Design the output shaft of a bent-axis piston motor. Seven pistons push on its rear face through 29 mm balls on a 98 mm circle; an eighth ball at the centre guides the cylinder block. All ball centres lie in that face, which is the datum. A retainer plate, 135 mm across, is screwed over the balls.

Forward from the datum:
- taper roller bearing 65 x 140 x 36, cone from 24 to 57 mm
- taper roller bearing 60 x 110 x 29.75, cone ending at 113.75, then a lock nut M60 x 2, 16 mm thick
- lip seal for a 50 mm shaft, between 131 and 140, changed from the front
- gearbox hub DIN 5480, 45 x 2 x 30° x 21, gripping from 171 to 206

The housing leaves 146 mm across at the rear face. At 400 bar each piston pushes with 21.2 kN and the torque is 1,019 N·m. On average 3.5 push at once, which gives 67 kN of thrust and 33 kN of side load. Speed reaches 4,000 rpm, in mineral oil. 3,000 a year.

Disc and shaft are one forging in 42CrMo4, because the piston thrust passes straight from the disc into the large bearing. It is turned and milled, then nitrided; the sockets are lapped and the journals ground. A plain M16 thread in the front end would give the grinder's centre only a thread edge to run on. Its mouth therefore opens in a 60° cone, 22 mm across and 5.2 mm deep, which carries the shaft there while a chuck holds the disc.

The disc is 136 mm across and 24 mm thick at the bearing shoulder. The sockets are half balls, since the ball centres lie in the face. Their 30 mm mouths leave a 4 mm rim at the disc's edge, and a 6 mm relief at the bottom lets the lap run out. Seven M6 threads for the retainer sit midway between the outer sockets, on a 114 mm circle.

The seats step down from the disc forward: 65, 60, 50, then 44.6 mm over the spline. Bearing cones, nut and seal therefore go on from the front, and the seal can be changed without touching the bearings.

Behind the spline a 39.6 mm relief gives the cutter room to run out. It is the thinnest section: 16 x 1,019 N·m / (π x 39.6³ mm³) = 84 MPa in shear.

The model, in build123d:

```python
"""Drive shaft."""

import math
from build123d import *

PISTONS = 7
SOCKET_CIRCLE = 98
TIGHT = 0.02
BALL = 29
DISC = 136
DISC_THICK = 24
RETAINER_CIRCLE = 114
SOCKET_MOUTH = (30, 3)
SOCKET_RELIEF = (6, 15.5)
CENTRE_MOUTH = (22, 30)  # diameter and half angle of the 60 degree centre
BIG_BEARING = dict(bore=65, od=140, width=36, cone=33, cup=23, angle=28.8, lean=24.8, rollers=16)  # ISO 355, 31313
SMALL_BEARING = dict(bore=60, od=110, width=29.75, cone=28, cup=24, angle=14.9, lean=13.1, rollers=19)  # ISO 355, 32212
WEB_REAR = DISC_THICK + BIG_BEARING["width"]
WEB_FRONT = 84
NUT_SEAT = WEB_FRONT + SMALL_BEARING["width"]
SEAL_BORE = 50
CARRIER_SEAT = 131
SHAFT_COLLAR, SPLINE_START, SHAFT_END = 154, 166, 208
SPLINE_MODULE, SPLINE_TEETH, SPLINE_ANGLE, SPLINE_SHIFT, SPLINE_TIP, SPLINE_ROOT = 2, 21, 30, 0.2, 44.6, 39.8  # DIN 5480 W45 x 2
SPLINE_PLAY, SPLINE_FILLET = 0.05, 1  # a sliding fit in a 9H hub, whose tips stay on the involute
SPOT_HEIGHT = 12
UP, DOWN = (Align.CENTER, Align.CENTER, Align.MIN), (Align.CENTER, Align.CENTER, Align.MAX)
COARSE = {6: 1, 8: 1.25, 12: 1.75, 14: 2, 16: 2}


def sin(a):
    return math.sin(math.radians(a))


def cos(a):
    return math.cos(math.radians(a))


def tan(a):
    return math.tan(math.radians(a))


def circle(d, n=PISTONS, start=90):
    return [(d / 2 * cos(start + 360 * k / n), d / 2 * sin(start + 360 * k / n)) for k in range(n)]


def hole(mouths, d, depth, **more):
    """Holes that run down -z from their mouths; spot and countersink are diameters, lead the diameter and half angle of an entry cone, blend the radius round the floor."""
    return dict(mouths=mouths, d=d, depth=depth, **more)


def tapped(mouths, tap, tap_depth, depth, pitch=None, **more):
    pitch = pitch or COARSE[tap]
    return hole(mouths, round(tap - pitch, 1), depth, tap=tap, pitch=pitch, tap_depth=tap_depth, **more)


RETAINER_SCREWS = circle(RETAINER_CIRCLE, start=270)
SOCKETS = [(0, 0), *circle(SOCKET_CIRCLE, start=270)]
SOCKET_PLACES = [Pos(x, y) * Rot(180, 0, 0) for x, y in SOCKETS]
SHAFT_HOLES = {
    "socket mouths": hole(SOCKET_PLACES, *SOCKET_MOUTH),
    "socket reliefs": hole(SOCKET_PLACES, *SOCKET_RELIEF),
    "retainer": tapped([Rot(180, 0, 0) * Pos(x, y) for x, y in RETAINER_SCREWS], 6, 12, 15),
    "centre": tapped([Pos(0, 0, SHAFT_END)], 16, 32, 38, lead=CENTRE_MOUTH),  # M16 in the front end, 32 deep; the cone at its mouth carries the shaft in the grinder
}


def lead_depth(h):
    return (h["lead"][0] - h.get("tap", h["d"])) / 2 / tan(h["lead"][1])


def drill(*holes):
    """Cuts holes, threads, spot faces, countersinks and entry cones in the part that is being built."""
    cutters = []
    for h in holes:
        steps = [(h["d"], h["depth"], 1), (h.get("tap"), h.get("tap_depth"), 1), (h.get("spot"), 0, SPOT_HEIGHT)]
        with BuildPart(mode=Mode.PRIVATE) as cutter:
            for d, depth, above in steps:
                if d:
                    with Locations((0, 0, -depth)):
                        Cylinder(d / 2, depth + above, align=UP)
            if "blend" in h:
                fillet(cutter.edges().group_by(Axis.Z)[0], h["blend"])
            if "lead" in h:
                Cone(h.get("tap", h["d"]) / 2, h["lead"][0] / 2, lead_depth(h), align=DOWN)
            if "countersink" in h:
                Cone(0, h["countersink"] / 2, h["countersink"] / 2, align=DOWN)
        cutters += [mouth * cutter.part for mouth in h["mouths"]]
    add(cutters, mode=Mode.SUBTRACT)


def half_section(*points):
    """A face to revolve about z, through (r, z); a third value is the radius of the arc that leads there."""
    with BuildSketch(Plane.XZ) as section:
        with BuildLine():
            for a, b in zip(points, points[1:] + points[:1]):
                RadiusArc(a[:2], b[:2], -b[2]) if len(b) > 2 else Line(a[:2], b)
        make_face()
    return section.sketch


BIG_SEAT, SMALL_SEAT = (BIG_BEARING["bore"] + TIGHT) / 2, (SMALL_BEARING["bore"] + TIGHT) / 2
NUT_THREAD, THREAD_END = SMALL_BEARING["bore"], CARRIER_SEAT - 1
SHAFT_PROFILE = [(DISC / 2 - 1, 0), (DISC / 2, 1), (DISC / 2, DISC_THICK - 7), (DISC / 2 - 4, DISC_THICK - 3), (BIG_SEAT + 12, DISC_THICK - 3), (BIG_SEAT + 9, DISC_THICK),
                 (BIG_SEAT + 1.5, DISC_THICK), (BIG_SEAT, DISC_THICK + 1.5, -1.5), (BIG_SEAT, WEB_REAR), (SMALL_SEAT, WEB_REAR + 8), (SMALL_SEAT, NUT_SEAT - 6),
                 (NUT_THREAD / 2, NUT_SEAT - 5), (NUT_THREAD / 2, THREAD_END - 1.5), (NUT_THREAD / 2 - 1.5, THREAD_END), (SEAL_BORE / 2 + 1, THREAD_END), (SEAL_BORE / 2, THREAD_END + 1, -1),
                 (SEAL_BORE / 2, SHAFT_COLLAR - 4), (SEAL_BORE / 2 - 1.8, SHAFT_COLLAR), (SPLINE_ROOT / 2 + 2.4, SHAFT_COLLAR), (SPLINE_ROOT / 2 - 0.1, SHAFT_COLLAR + 2.5, -2.5),
                 (SPLINE_ROOT / 2 - 0.1, SPLINE_START - 3), (SPLINE_TIP / 2, SPLINE_START + 2), (SPLINE_TIP / 2, SHAFT_END - 2), (SPLINE_TIP / 2 - 2, SHAFT_END)]


def half_tooth(r):
    """Half the angle that a spline tooth spans at this radius."""
    pitch = SPLINE_MODULE * SPLINE_TEETH / 2
    thick = SPLINE_MODULE * (math.pi / 2 + 2 * SPLINE_SHIFT * tan(SPLINE_ANGLE)) - SPLINE_PLAY
    slope = math.degrees(math.acos(pitch * cos(SPLINE_ANGLE) / r))
    return math.degrees(thick / 2 / pitch + tan(SPLINE_ANGLE) - tan(slope)) + slope - SPLINE_ANGLE


def spline_outline():
    flank = [(r * cos(half_tooth(r)), r * sin(half_tooth(r))) for r in (SPLINE_ROOT / 2 - 0.05, (SPLINE_ROOT + SPLINE_TIP) / 4, SPLINE_TIP / 2 + 0.05)]
    with BuildSketch() as tooth:
        with BuildLine():
            left, right = ThreePointArc(*flank), ThreePointArc(*[(x, -y) for x, y in flank])
            Line(left @ 0, right @ 0)
            Line(left @ 1, right @ 1)
        make_face()
    with BuildSketch() as gaps:
        Circle(SPLINE_TIP / 2 + 1)
        Circle(SPLINE_ROOT / 2, mode=Mode.SUBTRACT)
        with PolarLocations(0, SPLINE_TEETH):
            add(tooth.sketch, mode=Mode.SUBTRACT)
        fillet(gaps.vertices().sort_by_distance((0, 0))[:2 * SPLINE_TEETH], SPLINE_FILLET)
    return gaps.sketch


with BuildPart() as shaft:
    revolve(half_section((0, 0), *SHAFT_PROFILE, (0, SHAFT_END)))
    extrude(Pos(0, 0, SHAFT_END) * spline_outline(), SHAFT_END - SPLINE_START + 3, dir=(0, 0, -1), mode=Mode.SUBTRACT)
    with Locations(*SOCKETS):
        Sphere(BALL / 2, mode=Mode.SUBTRACT)
    drill(*SHAFT_HOLES.values())

result = shaft.part
```
